- Holds a round pressure gauge upright on a cabinet's roof, facing the operator.
- Datum: roof surface, the gauge's centreline, and the plane on which its bezel seats.
- Gauge: body 66 mm in diameter and 38 deep behind the bezel, bezel 74, centre 57 above the roof.
- The gauge's own U-clamp pulls it in from behind. The clamp's two legs press on the bracket's back 37 to 38.2 mm either side of centre, over a height of 24.
- The roof has two 4.5 mm holes, 40 mm either side of centre and 24 behind the bezel plane.
- The roof ends 55 mm to the right of centre.
- Load: the gauge's 0.2 kg, and a 50 N push on the middle of the dial.
- Indoors, wiped with alcohol; 200 a year.

A dial that faces forward on a flat roof needs one upright face and one foot, so the bracket is a single angle of 3 mm steel, laser-cut and folded once.

The upright is 100 mm wide and 113 high. Its 67 mm hole clears the gauge's body by 0.5 mm all round and leaves the 74 mm bezel a seat 3.5 mm wide. Beside the hole 16.5 mm of sheet remains, so both clamp legs land on metal. The width also stays 5 mm inside the roof's edge.

The foot runs 40 mm back under the gauge and has two 4.5 mm holes for M4 screws. The screws go in before the gauge, while a key can reach them freely from above.

A 50 N push at 57 mm height bends the upright most just above the fold: 50 x 51 / 150 mm³ = 17 MPa. The top corners are rounded to 10 mm, since hands and cloths pass there.

CAD program (CadQuery, mm):

```python
"""Gauge bracket."""

import cadquery as cq

T = 3
CLEAR = {4: 4.5, 5: 5.5, 6: 6.6, 8: 9}
BRACKET_W = 100
BRACKET_H = 113
BRACKET_R = 10
DIAL_Z = 57
BRACKET_FOOT, BRACKET_SCREWS = 40, [(-40, 24), (40, 24)]
GAUGE_BODY = 66

# Bent sheet seen along its bends.
bracket = (
    cq.Workplane("YZ")
    .moveTo(0, BRACKET_H)
    .lineTo(0, 2 * T)
    .tangentArcPoint((2 * T, 0), relative=False)
    .lineTo(BRACKET_FOOT, 0)
    .lineTo(BRACKET_FOOT, T)
    .lineTo(2 * T, T)
    .tangentArcPoint((T, 2 * T), relative=False)
    .lineTo(T, BRACKET_H)
    .close()
    .extrude(BRACKET_W / 2, both=True)
    .edges("|Y and >Z")
    .fillet(BRACKET_R)
)

bracket = (
    bracket.copyWorkplane(cq.Workplane("XZ", origin=(0, 0, DIAL_Z)))
    .circle((GAUGE_BODY + 1) / 2)
    .cutBlind(-T)
)

bracket = (
    bracket.copyWorkplane(cq.Workplane("XY"))
    .pushPoints(BRACKET_SCREWS)
    .circle(CLEAR[4] / 2)
    .cutBlind(T)
)

result = bracket
```
